This helium-tight block of a mass flow controller leads oxygen and ozone, up to 3 bar absolute, from an inlet through a valve and past a pressure sensor to a nozzle; 1,000 a year. From its 76.2 x 38.1 mm foot's centre, flow towards +x, M4 panel screws enter 5 mm at (-24.6, -15), (-24.6, -9.5), (-15, -15), (21, 9.5), (15, 15), (33.7, 15); M2.5 chassis screws enter the top at (4.7, -14.1), (32.1, 13.3); 9.95 mm end spigots lie 12.7 mm up. Valve and sensor, at x -18 and 18, stand 34 mm up on M4 screws from below, 29.4 x 26 and 19 x 19 mm apart; their 29.8 and 13.8 mm collars carry 24.4 and 8.4 mm ridges that bite 0.7 mm nickel gaskets from height 31, and seat and nozzle have 6.53 x 4.5 mm press shanks with 8.5 mm shoulders at height 25 and x 36.1.

Two connections, a valve, a sensor, a seat and a nozzle must meet without leaking, so one piece of 316L is milled to take them all. It resists ozone and can be beam welded at both ends.

Every passage is a straight drilling. The longest, 6 mm in diameter, runs 50.4 mm in from the outlet and meets a 4 mm drain beside the seat and a 4 mm tap under the sensor. Between drain and seat bore the wall is 1.45 mm, the thinnest between inlet and outlet gas.

The base's own ridges crest at 30.38 mm. That leaves 0.62 mm for a 0.7 mm gasket, so each face is bitten 0.04 mm when the module stops on the top. Reamed 6.5 mm bores grip the 6.53 mm shanks.

Screw heads sink into bores 4.5 and 9 mm deep, which keeps the foot flat. The panel threads are 6 mm deep; the one at (21, 9.5) leaves as little as 0.15 mm of wall to a head bore.

CAD program (CadQuery, mm):

```python
"""Base."""

from math import radians, tan
import cadquery as cq

LENGTH = 76.2
WIDTH = 38.1
BASE_H = 34
GAS_Z = 12.7
EDGE, POINT = 0.3, 140  # edge break; point of the carbide drills
CORE_DRILL = {2.5: 2.05, 3: 2.5, 4: 3.3}
VALVE_X, SENSOR_X = -18, 18
VALVE_SCREWS, SENSOR_SCREWS = (29.4, 26), (19, 19)
SCREW_HOLE, HEAD_BORE, VALVE_SINK, SENSOR_SINK = 4.5, 8.2, 4.5, 9
MOUNT_HOLES = [(-24.6, -15), (-24.6, -9.5), (-15, -15), (21, 9.5), (15, 15), (33.7, 15)]
MOUNT_MOUTH, M4_THREAD, M4_DEPTH = 4.5, 6, 8.2
SEAL_Z = 31
GASKET_T = 0.7
RIDGE_W = 0.1
RIDGE_H = 0.3
BITE = 0.04
RIDGE_Z = SEAL_Z - GASKET_T + 2 * BITE
VALVE_RECESS = 30
VALVE_RIDGE = 24.4
SENSOR_RECESS = 14
SENSOR_RIDGE = 8.4
CHAMBER_D, CHAMBER_Z, DRAIN_X, PORT_D, PASSAGE_D = 18, 25, -11.3, 4, 6  # gas rises through the seat and leaves the chamber by the drain
REAM_D = 6.5
REAM_DEPTH = 5.5
SOCKET_D = 10
SOCKET_DEPTH = 2
INLET_DEPTH, OUTLET_DEPTH = LENGTH / 2 + VALVE_X + 1, LENGTH / 2 - DRAIN_X + 1
FOOT_SCREWS, M25_THREAD, M25_DEPTH = [(4.7, -14.1), (32.1, 13.3)], 4.5, 5.9
FITTING_BORE = 4.6


def tip(d):
    return d / 2 / tan(radians(POINT / 2))


def drill(mouths, *steps):
    """Pointed holes below the mouths, stepped by (diameter, depth) from the widest down."""
    profile, top = [(0, 0)], 0
    for d, depth in steps:
        profile += [(d / 2, -top), (d / 2, -depth)]
        top = depth
    profile.append((0, -top - tip(steps[-1][0])))
    tool = cq.Workplane("XZ").polyline(profile).close().revolve().val()
    return mouths.eachpoint(lambda loc: tool.moved(loc), True)


def seat(x, recess, ridge):
    """Recess with a knife ridge left standing on its floor."""
    inner, outer = (ridge - RIDGE_W) / 2, (ridge + RIDGE_W) / 2
    foot = outer + RIDGE_H
    return (
        cq.Workplane("XZ", origin=(x, 0, 0))
        .polyline([
            (0, BASE_H),
            (0, floor),
            (inner - RIDGE_H, floor),
            (inner, RIDGE_Z),
            (outer, RIDGE_Z),
            (foot, floor),
            (recess / 2, floor),
            (recess / 2, floor + recess / 2 - foot),
            (foot + BASE_H - floor, BASE_H),
        ])
        .close()
        .revolve()
    )


floor = RIDGE_Z - RIDGE_H
top = cq.Workplane("XY", origin=(0, 0, BASE_H))
inlet = cq.Workplane("ZY", origin=(-LENGTH / 2, 0, GAS_Z))
outlet = cq.Workplane("YZ", origin=(LENGTH / 2, 0, GAS_Z))

base = (
    cq.Workplane("XY")
    .box(LENGTH, WIDTH, BASE_H, centered=(True, True, False))
    .edges("not |Z")
    .chamfer(EDGE)
)

for x, recess, ridge, screws, sink in (
    (VALVE_X, VALVE_RECESS, VALVE_RIDGE, VALVE_SCREWS, VALVE_SINK),
    (SENSOR_X, SENSOR_RECESS, SENSOR_RIDGE, SENSOR_SCREWS, SENSOR_SINK),
):
    base = (
        base.cut(seat(x, recess, ridge))
        .copyWorkplane(cq.Workplane("YX", origin=(x, 0, 0)))
        .rarray(screws[1], screws[0], 2, 2)
        .cboreHole(SCREW_HOLE, HEAD_BORE, sink)
    )

# valve chamber, ports and gas passages
chamber_depth = BASE_H - CHAMBER_Z
base = (
    base.cut(drill(
        top.pushPoints([(VALVE_X, 0)]),
        (CHAMBER_D, chamber_depth),
        (REAM_D, chamber_depth + REAM_DEPTH),
        (PASSAGE_D, chamber_depth + REAM_DEPTH + 1),
    ))
    .cut(drill(
        top.pushPoints([(x, 0) for x in (VALVE_X, DRAIN_X, SENSOR_X)]),
        (PORT_D, BASE_H - GAS_Z),
    ))
    .cut(drill(inlet, (SOCKET_D, SOCKET_DEPTH), (FITTING_BORE, INLET_DEPTH)))
    .cut(drill(
        outlet,
        (SOCKET_D, SOCKET_DEPTH),
        (REAM_D, SOCKET_DEPTH + REAM_DEPTH),
        (PASSAGE_D, OUTLET_DEPTH),
    ))
)

# tapped holes; the YX plane looks down, with its local x along y
mounts = [(y, x) for x, y in MOUNT_HOLES]
base = (
    base.copyWorkplane(cq.Workplane("YX"))
    .pushPoints(mounts)
    .cskHole(4, MOUNT_MOUTH, 90, M4_THREAD)
    .cut(drill(cq.Workplane("YX").pushPoints(mounts), (CORE_DRILL[4], M4_DEPTH)))
    .cut(drill(top.pushPoints(FOOT_SCREWS), (2.5, M25_THREAD), (CORE_DRILL[2.5], M25_DEPTH)))
)

result = base
```
